The lid of a machine base, a 3.4 kg steel deck, slides out to the rear, and this part closes the joint above the fixed rear panel, holds the lid in and moves out with it. Heights are from the base's underside and x from its middle: the base is 660 mm wide with side walls 110 mm high, the rear panel lies on its rear face up to 88 mm, and the deck's down-turned flange, flush with that face, has M4 nuts at x = -200, 0 and 200 and an earth screw at x = 30, all at 97 mm. The side walls have M4 threads at x = ±326, height 101 mm, and fixed covers above the deck end 16 mm ahead of the rear face; 300 a year, indoors.

One angle of 1.5 mm steel does all of it: laser-cut, bent once over a 1 mm radius and powder coated, with no tooling.

The upright leg starts at 88.5 mm, half a millimetre above the rear panel, so the panel stays on its screws when the lid goes. The top leg lies 1 mm above the side walls and reaches 14 mm forward. That hides the deck's rear bend and leaves 2 mm to the fixed covers.

The four holes for the deck are 4.8 mm wide, because the nuts sit in a bent flange and their height varies with the bend. The two end holes are 4.5 mm and meet drilled threads in the side walls. Those two screws are the only ones to undo: the trim stays fast to the deck and comes out with it.

The part in CadQuery (millimetres):

```python
"""Rear trim."""

import cadquery as cq

CLEAR = {2: 2.4, 3: 3.4, 4: 4.5, 5: 5.5, 6: 6.6}
WIDE = {3: 3.8, 4: 4.8}  # clearance holes whose threads lie beyond a bend
BASE_W = 660
BASE_H = 110
SIDE_W = 24
INNER = BASE_W / 2 - SIDE_W
SHEET_T = 1.5
REAR_LIP = 14
REAR_SCREW_X, REAR_DECK_Z = (-200, 0, 200), 97
REAR_H, TRIM_SCREW = 88, (20, 101)  # the deck draws out over the rear panel
DECK_EARTH = (30, REAR_DECK_Z)
BEND_R = 1

DECK_SCREWS = [(x, REAR_DECK_Z) for x in REAR_SCREW_X]
TRIM_SCREWS = [(s * (INNER + TRIM_SCREW[0]), TRIM_SCREW[1]) for s in (-1, 1)]


def make_rear_trim():  # fast to the deck; two screws hold both in the base
    bottom = REAR_H + 0.5
    under = BASE_H + 1
    top = under + SHEET_T
    profile = [
        (0, bottom),
        (SHEET_T, bottom),
        (SHEET_T, top),
        (-REAR_LIP, top),
        (-REAR_LIP, under),
        (0, under),
    ]
    return (
        cq.Workplane("YZ")
        .polyline(profile)
        .close()
        .extrude(BASE_W / 2, both=True)
        .edges(cq.selectors.NearestToPointSelector((0, 0, under)))
        .fillet(BEND_R)
        .edges(cq.selectors.NearestToPointSelector((0, SHEET_T, top)))
        .fillet(BEND_R + SHEET_T)
        .copyWorkplane(cq.Workplane("XZ", origin=(0, SHEET_T, 0)))
        .pushPoints(DECK_SCREWS + [DECK_EARTH])
        .circle(WIDE[4] / 2)
        .cutBlind(SHEET_T)
        .copyWorkplane(cq.Workplane("XZ", origin=(0, SHEET_T, 0)))
        .pushPoints(TRIM_SCREWS)
        .circle(CLEAR[4] / 2)
        .cutBlind(SHEET_T)
    )


result = make_rear_trim()
```
